Design the nut that closes a tube gland on a vacuum pump. It screws on to a steel boss with an M24 × 1.5 thread that runs 11 mm back from the boss's end face, and it holds down a collar 21 mm across and 5 mm thick lying on that face. A 12.7 mm tube passes through and tilts by up to 0.4°. A tube coupling begins 13 mm beyond the boss's end face, and the nut must stay clear of it. It is undone at each cleaning, in a warm and sometimes wet place. The pump has two, which makes 120 a year.

A brass nut runs on a steel thread without seizing, which suits a joint opened at each cleaning. It is turned from 32 mm hexagon bar, leaving 4 mm of wall outside the thread at the flats, and nickel plated with the thread masked.

The nut is 18 mm long. Its thread is 12 mm deep, followed by a plain 22.5 mm room to 14.5 mm. That room gives the tap its run-out and takes the 21 mm collar.

With the collar seated, the nut covers 9.5 mm of the boss's thread. The end wall is 3.5 mm thick, so the nut stands 8.5 mm beyond the boss and stays 4.5 mm short of the coupling.

The exit hole is 14 mm. It leaves 0.65 mm a side round the tube, so the tilting tube doesn't touch the nut.

The part in FreeCAD (millimetres):

```python
"""Gland nut. z = 0 is its open end, 9.5 mm back from the boss's end face with the collar seated; z points out toward the coupling."""

import math

import FreeCAD as App
import Part
from FreeCAD import Vector

BOSS_BORE = 14
GLAND_THREAD, FINE_PITCH, GLAND_AF, GLAND_NUT_L, GLAND_NUT_ROOM, GLAND_NUT_TAP = 24, 1.5, 32, 18, 14.5, 12


def hexagon(af, low, high):
    radius = af / 2 / math.cos(math.radians(30))
    points = [
        Vector(radius * math.cos(math.radians(60 * i)), radius * math.sin(math.radians(60 * i)), low)
        for i in range(6)
    ]
    profile = Part.Face(Part.makePolygon(points + [points[0]]))
    return profile.extrude(Vector(0, 0, high - low))


nut = hexagon(GLAND_AF, 0, GLAND_NUT_L)
nut = nut.cut(Part.makeCylinder(BOSS_BORE / 2, GLAND_NUT_L))
nut = nut.cut(Part.makeCylinder((GLAND_THREAD - FINE_PITCH) / 2, GLAND_NUT_ROOM))
nut = nut.cut(Part.makeCylinder(GLAND_THREAD / 2, GLAND_NUT_TAP))

result = nut
Part.show(result)
```
